Inside a solar cable connector, this ring stops the contact from being pulled back out, guides it in, and backs the cable seal. From the ring's front face, the housing offers a seat of Ø8.1 mm at 0, Ø8.9 at 7.3, Ø10.5 at 9.5 and Ø10.8 at 20.5, with a groove of Ø11.3 at 19.3; behind 20.5 it opens to Ø12.2, where a rubber spigot with a 1.2 mm wall must be squeezed by about a fifth from inside, over at most 2 mm of length. The contact is Ø5.4 with six steel barbs, Ø7.1 over the middle of their tips and Ø7.3 over the corners, that may fold by 0.4 mm and then bear on the front face with 40 N in all; a Ø8.8 cable jacket follows to within 10 mm of that face, and the yearly need is 2,000,000.

The front face has to be a clean, square ledge, so the part is moulded in PA6 V0 with its parting line on the bead's crest, where flash does no harm.

The throat is Ø6.5: it folds the barbs by about 0.39 mm, and they then overlap the ledge by 0.32 mm a side. Behind it the bore widens as one funnel, to Ø9.0 where the jacket ends and Ø9.5 at the rear, with no step to catch a strand or a barb. The wall is about 0.7 mm along most of the length.

A bead 0.25 mm high snaps into the housing's groove; pushing it through the Ø10.8 bore takes 0.4/10.8 = 3.7% of stretch and squeeze between the two parts. A flat across the bead leaves room for the gate's stub.

At the rear a Ø10.3 spout, 1.8 mm long, stands inside the seal. It leaves 0.95 mm for the 1.2 mm rubber, a squeeze of 21%.

The model, in build123d:

```python
"""Locking collar. Snaps in just inside the housing's mouth. Its front face is the ledge that keeps the contact in; its rear end backs the seal.
X runs rearward from the housing's shoulder, so the front face lies at x = 3.5."""

from build123d import *

SEAT_X = 16.8
BARB_X = 1.2
BARB_L = 3.6
NOSE_L = 22.5
MOUTH_L = 4
CHANNEL_L = 10.8
SEAL_X = 24
CLICK_PLAY = 0.4  # the barbs open in the chamber before the contact meets its stop
STOP_X = MOUTH_L - NOSE_L  # the contact's mouth bears here
LEDGE_X = STOP_X + SEAT_X + BARB_X + BARB_L + CLICK_PLAY  # the barbs bear on the collar here
COLLAR_WALL = 0.7
THROAT_D = 6.5
THROAT_L = 2
COLLAR = [(LEDGE_X, 4), (CHANNEL_L, 4.4), (13, 5.2), (SEAL_X, 5.35)]
BEAD_X, BEAD_H, BEAD_LEAD = 22.8, 0.25, 1
NIPPLE_D, NIPPLE_BORE, NIPPLE_L = 10.3, 9.5, 1.8  # stands inside the seal and presses it against the housing
COLLAR_END = SEAL_X + NIPPLE_L


def outline(points, plane=Plane.XY):
    """A closed sketch through the points."""
    with BuildSketch(plane) as sketch:
        with BuildLine():
            Polyline(*points, close=True)
        make_face()
    return sketch.sketch


def turned(profile, angle=360, middle=180):
    """A profile revolved about X; middle is counted from +Y toward +Z."""
    with BuildPart() as body:
        revolve(outline(profile).rotate(Axis.X, middle - angle / 2), Axis.X, angle)
    return body.part


def collar_outside(play=0):
    """The collar's outside with its snap bead, or with play its seat in the housing."""
    *front, (end, r) = COLLAR
    bead = [(BEAD_X - BEAD_LEAD, r - 0.04), (BEAD_X, r + BEAD_H), (BEAD_X + BEAD_H, r - 0.02)]
    return [(x, radius + play) for x, radius in (*front, *bead, (end, r))]


def collar_bore():
    """One funnel without a step, from the cable's room to the throat that folds the barbs."""
    return turned([(LEDGE_X, 0), (LEDGE_X, THROAT_D / 2), (LEDGE_X + THROAT_L, THROAT_D / 2 + 0.04),
                   *((x, r - COLLAR_WALL) for x, r in COLLAR[1:]), (COLLAR_END, NIPPLE_BORE / 2), (COLLAR_END, 0)])


with BuildPart() as collar:
    add(turned([(LEDGE_X, 0), *collar_outside(), (SEAL_X, NIPPLE_D / 2 + 0.05), (COLLAR_END, NIPPLE_D / 2), (COLLAR_END, 0)]))
    # A flat across the bead leaves room for the gate's stub
    with Locations((BEAD_X, COLLAR[-1][1] + 0.02, 0)):
        Box(2 * BEAD_LEAD, 1, THROAT_D, align=(Align.CENTER, Align.MIN, Align.CENTER), mode=Mode.SUBTRACT)
    add(collar_bore(), mode=Mode.SUBTRACT)

result = collar.part
```
